We need the front closure of a battery cylinder that works at 50 m depth, 0.49 MPa outside. Inside pressure can reach 0.03 MPa before a relief valve opens.

Datum is the cylinder's front face, 190 mm outside diameter. Going in, its bore is 173 mm for 12 mm, tapers until 18 mm, and is then 170 H8 to 69 mm. Three 5.5 mm radial holes for M5 screws lie 7 mm in, equally spaced.

The battery tray's tongue, 120 mm wide and 6 mm thick, stands out 42 mm ahead of the datum. Leads and parts on the tray reach 71 mm from the axis, up to 6 mm behind the datum. Keep it light. It stays shut in normal service. Two a year.

At depth the water pushes the cap on with 0.49 × 22,700 = 11.1 kN, so a shoulder on the cylinder's face takes the load. The screws only hold against inside pressure: 0.03 × 22,700 = 680 N, shared by three M5. Their holes are blind, so they open no path to the dry side.

The cap is turned from 6061-T6 and hard-anodised. A 40 mm spigot, 169.92 mm across, carries two grooves for 3.53 mm O-rings. They are 2.8 mm deep to the bore, for about 20% squeeze. Both lie beyond the taper, so the rings pass the screw holes unsqueezed.

The body reaches 90 mm forward, leaving 40 mm ahead of the tray's tongue. Its 146 mm mouth clears the leads by 2 mm. Ahead of the shoulder the inside opens to 180 mm, leaving a 5 mm wall. That removes 1.7 kg, and the cap weighs 2.1 kg.

The 8 mm front sees at most 1.24 × 0.49 × 90² / 8² = 77 MPa, well under yield.

The part in FreeCAD (millimetres):

```python
"""Nose cap. Recessed to a 5 mm wall ahead of its shoulder, so that it weighs 2.1 kg. It stays shut in service; for new O-rings it is pushed out from inside."""

import math
import FreeCAD as App
import Part
from FreeCAD import Vector

CYL_D = 190
CYL_SEAT = 170
CYL_SPIGOT = 40
RELIEF_D = 173
RELIEF_L = 12
CAP_SCREW = 7
CAP_GROOVES = (21, 30)
NOSE_CAP_L = 90
CAP_HOLLOW = 146
CAP_FLOOR = 8
NOSE_RECESS = 180
CAP_PLAY = 0.08  # caps and seats are of one alloy: with a cap drawn to one side, its rings keep 18 % of squeeze in warm and cold water
PITCH = {3: 0.5, 4: 0.7, 5: 0.8, 6: 1, 8: 1.25, 10: 1.5}
Z = Vector(0, 0, 1)


def sin(angle):
    return math.sin(math.radians(angle))


def cos(angle):
    return math.cos(math.radians(angle))


def tapped(d, depth, point, up):
    """A blind tapped hole from point, against up; the tap drill runs two pitches deeper."""
    # the hole starts 1 mm clear of the surface
    thread = Part.makeCylinder(d / 2, depth + 1, point + up, -up)
    drill = Part.makeCylinder(round(d - PITCH[d], 1) / 2, depth + 2 * PITCH[d], point, -up)
    return thread.fuse(drill)


CAP_SCREW_ANGLES = (90, 210, 330)


def cap_blank(length, floor, edge):
    """The shoulder is z = 0 and the spigot points down: a collar for the screws, then two grooves for 3.53 cord."""
    fit, collar, root, step = (CYL_SEAT - CAP_PLAY) / 2, (RELIEF_D - CAP_PLAY) / 2 - 0.05, CYL_SEAT / 2 - 2.8, 0.5 - RELIEF_L
    outer, hollow = CYL_D / 2, CAP_HOLLOW / 2
    grooves = [p for z in CAP_GROOVES for p in ((fit, -z), (root, -z), (root, -z - 4.8), (fit, -z - 4.8))]
    points = [
        (outer, length - edge),
        (outer, 1),
        (outer - 1, 0),
        (collar, 0),
        (collar, step + 0.5),
        (collar - 0.5, step),
        (fit, step),
        *grooves,
        (fit, -CYL_SPIGOT + 1),
        (fit - 1, -CYL_SPIGOT),
        (hollow + 1, -CYL_SPIGOT),
        (hollow, -CYL_SPIGOT + 1),
        (hollow, length - floor),
        (0, length - floor),
        (0, length),
        (outer - edge, length),
    ]
    points = [Vector(r, 0, z) for r, z in points]
    crown = Vector(outer - edge + edge * cos(45), 0, length - edge + edge * sin(45))
    rounding = Part.Arc(points[-1], crown, points[0]).toShape()
    section = Part.Face(Part.Wire(Part.makePolygon(points).Edges + [rounding]))
    part = section.revolve(Vector(0, 0, 0), Z, 360)
    for a in CAP_SCREW_ANGLES:
        way = Vector(cos(a), sin(a), 0)
        part = part.cut(tapped(5, 8.5, way * collar - Z * CAP_SCREW, way))
    return part


part = cap_blank(NOSE_CAP_L, CAP_FLOOR, 6)
recess = Part.makeCylinder(NOSE_RECESS / 2, NOSE_CAP_L - 2 * CAP_FLOOR, Vector(0, 0, CAP_FLOOR))

result = part.cut(recess).removeSplitter()
Part.show(result)
```
